We need the base of a drone's motor controller: it carries the circuit board, cools it and closes the housing from below. The motor takes 120 A rms a phase in hover and 230 A at its peak.

All heights are from the axis of the 50 mm arm tube underneath, x along the tube.

- Board: 126 x 56 mm, centred on x = 14, with a wing on each side of the lead boot out to x = -77. Its underside is at z = 62. Six M3 screws at x = -44.5, -3 and 72.5, y = ±22.5.
- Transistors: their heat leaves through the board's underside, x = 2 to 67, y = ±20, into a pad squeezed to 1.2 mm.
- Capacitors hang 16.5 mm below the board, also on 1.2 mm pads: x = -40.5 to -8, y = ±26, and x = -74.4 to -50.4, y = 16.4 to 26.6 on both sides.
- Lid: 172 x 80 mm, on a gasket that lies at z = 59 and is squeezed to 0.8 mm, M3 screws at x = ±64, y = ±35.
- Leads: a 24 mm boot at x = -66.
- Carrier below: walls up to z = 55, M4 screws at x = ±79, y = ±33 through posts that end at z = 47, 10.3 mm across there, and M3 from the sides at x = ±64, z = 40, where the walls' inner faces lie at y = ±36.5 and lean in 0.7 degrees toward the top. To clear bosses, the walls have notches 8 mm wide at x = ±64 from z = 46 up, and round recesses of 9 mm over the posts.

Air crosses along y. Make 80,000 a year, for use in wet spray.

Heat leaves at two levels here, from flat transistors and from tall capacitors, and one casting can reach both. A380 die casting gives plate, fins and wells in one shot.

The plate is 4 mm thick, from z = 55 to 59. Under the transistors a raised land brings it to 1.2 mm below the board. Three wells with walls of 2.5 mm and floors of 2.3 mm are sunk to z = 44.3 inside, so the capacitors also sit 1.2 mm from metal.

Eleven fins run along y, the way the air goes, at a pitch of 9 mm. They are 3.4 mm thick at the root and thin with 2 degrees of draft. They end at z = 31, which leaves 6 mm over the tube. Together they give about 11 × 2 × 72 × 24 = 38,000 mm², less where the wells cover them. The temperature in hover still has to be measured.

Bosses and lugs put thread depth only where screws go. The threads are drilled from the faces that they serve. The outside is painted against spray.

The part fits closely in the carrier. The wells' corners are rounded to 4.6 mm outside: at 3.6 mm, the outer corners of the two small wells would overlap the posts by 0.13 mm, and at 4.6 they clear them by 0.27 mm. That leaves 2.1 mm of wall in the corners. The lugs' outer faces clear the walls by 0.12 mm just under the notches; 0.2 mm further out, they would overlap them by 0.08 mm. At the side screws the gap is 0.25 mm, and the screws draw the walls in by that much.

The model, in CadQuery:

```python
"""Heat sink."""

import math
import cadquery as cq

UP = (0, 0, 1)
DOWN = (0, 0, -1)
ESC_X = 86
ESC_Y = 40
ESC_Z = 55
SINK_T = 4
FIN_Z = 31
ESC_POSTS = [(x, y) for x in (-79, 79) for y in (-33, 33)]
LID_SCREWS = [(x, y) for x in (-64, 64) for y in (-35, 35)]
ESC_FEED, ESC_FEED_D = -66, 24
ESC_BOARD_X = 14
ESC_BOARD_Z = 62
ESC_BOARD_SCREWS = [(x, s * 22.5) for x in (-58.5, -17, 58.5) for s in (-1, 1)]
ESC_PAD = (-12, 53, -20, 20)
PAD_GAP = 1.2
CAN_H = 16.5
ESC_WELLS = [(-55.5, -21, -27, 27), (-89.4, -63.4, 15.4, 27.6), (-89.4, -63.4, -27.6, -15.4)]  # the capacitors hang in them, each on a thermal pad
WELL_Z = ESC_BOARD_Z - CAN_H - PAD_GAP
CAGE_SCREW_Z = 40


def tan(a):
    return math.tan(math.radians(a))


def outline(box, r, inset, z):
    """A rectangle (x0, x1, y0, y1) at height z, with rounded corners, drawn in by inset."""
    x0, x1, y0, y1 = box
    sketch = cq.Sketch().rect(abs(x1 - x0) - 2 * inset, abs(y1 - y0) - 2 * inset)
    if r:
        sketch = sketch.vertices().fillet(r - inset).reset()
    return sketch.moved(cq.Location(((x0 + x1) / 2, (y0 + y1) / 2, z)))


def drafted(box, z0, z1, r, draft):
    """An outline that is full size at z0 and draws in toward z1."""
    sections = [outline(box, r, abs(z - z0) * tan(draft), z) for z in sorted((z0, z1))]
    return cq.Workplane().placeSketch(*sections).loft(ruled=True)


def revolved(points):
    """A profile of (radius, z) about the Z axis."""
    return cq.Workplane("XZ").polyline(points).close().revolve(360, (0, 0, 0), (0, 1, 0)).val()


def cones(d, spots, z0, z1, draft):
    """Drafted rounds, d across at z0; a pair for z1 goes both ways."""
    heights = sorted((z0, *z1)) if isinstance(z1, tuple) else sorted((z0, z1))
    shape = revolved([(0, heights[0]), *((d / 2 - abs(z - z0) * tan(draft), z) for z in heights), (0, heights[-1])])
    return cq.Workplane().newObject([shape.moved(cq.Location((x, y, 0))) for x, y in spots])


PITCH = {3: 0.5, 4: 0.7}


def tapped(at, along, size, depth):
    """The tool for a drilled and tapped hole."""
    r, end = (size - PITCH[size]) / 2, depth + 3 * PITCH[size]
    profile = [(0, -0.5), (size / 2, -0.5), (size / 2, depth), (r, depth), (r, end), (0, end + r * tan(90 - 118 / 2))]
    return revolved(profile).moved(cq.Plane(origin=at, normal=along).location)


ESC_PLAN = (-ESC_X, ESC_X, -ESC_Y, ESC_Y)
SINK_TOP = ESC_Z + SINK_T
ESC_BOARD_AT = [(x + ESC_BOARD_X, y) for x, y in ESC_BOARD_SCREWS]
CAGE_WALL = ESC_Y - CAGE_SCREW_Z * tan(0.7)
SINK_HOLES = [
    *(tapped((x, y, SINK_TOP), DOWN, 3, SINK_T + 3) for x, y in LID_SCREWS),
    *(tapped((x, y, ESC_BOARD_Z), DOWN, 3, 7) for x, y in ESC_BOARD_AT),
    *(tapped((x, y, ESC_Z - 8), UP, 4, 8) for x, y in ESC_POSTS),
    *(tapped((x, math.copysign(CAGE_WALL - 3, y), CAGE_SCREW_Z), (0, -y, 0), 3, 9.5) for x, y in LID_SCREWS),
]


def on_board(box, more=0):
    x0, x1, y0, y1 = box
    return (x0 + ESC_BOARD_X - more, x1 + ESC_BOARD_X + more, y0 - more, y1 + more)


sink = drafted(ESC_PLAN, SINK_TOP, ESC_Z, 6, 2)
for x in range(-35, 56, 9):
    sink = sink.union(drafted((x - 1.7, x + 1.7, -ESC_Y + 4, ESC_Y - 4), ESC_Z + 1, FIN_Z, 0, 2))
for well in ESC_WELLS:
    sink = sink.union(drafted(on_board(well, 2.3), ESC_Z + 1, WELL_Z - 2.3, 4.6, 2))  # the corners clear the carrier's posts
sink = sink.union(cones(5.8, LID_SCREWS, ESC_Z + 1, ESC_Z - 8, 2))
for x, y in LID_SCREWS:
    lug = (x - 3.4, x + 3.4, math.copysign(28.6, y), math.copysign(CAGE_WALL - 3.1, y))
    sink = sink.union(drafted(lug, ESC_Z + 1, CAGE_SCREW_Z - 4.5, 0, 0.55))  # lugs for the carrier's side screws
sink = sink.union(cones(8.6, ESC_POSTS, ESC_Z + 1, ESC_Z - 8, 2))
sink = sink.union(drafted(on_board(ESC_PAD), SINK_TOP - 1, ESC_BOARD_Z - PAD_GAP, 3, 3))
sink = sink.union(cones(7.4, ESC_BOARD_AT, SINK_TOP - 1, (ESC_Z - 4.5, ESC_BOARD_Z), 3))
for well in ESC_WELLS:
    sink = sink.cut(drafted(on_board(well), ESC_BOARD_Z, WELL_Z, 1.4, 2))
sink = sink.cut(cones(ESC_FEED_D, [(ESC_FEED, 0)], SINK_TOP, ESC_Z - 1, 3))
sink = sink.cut(cq.Workplane().newObject(SINK_HOLES))

result = sink
```
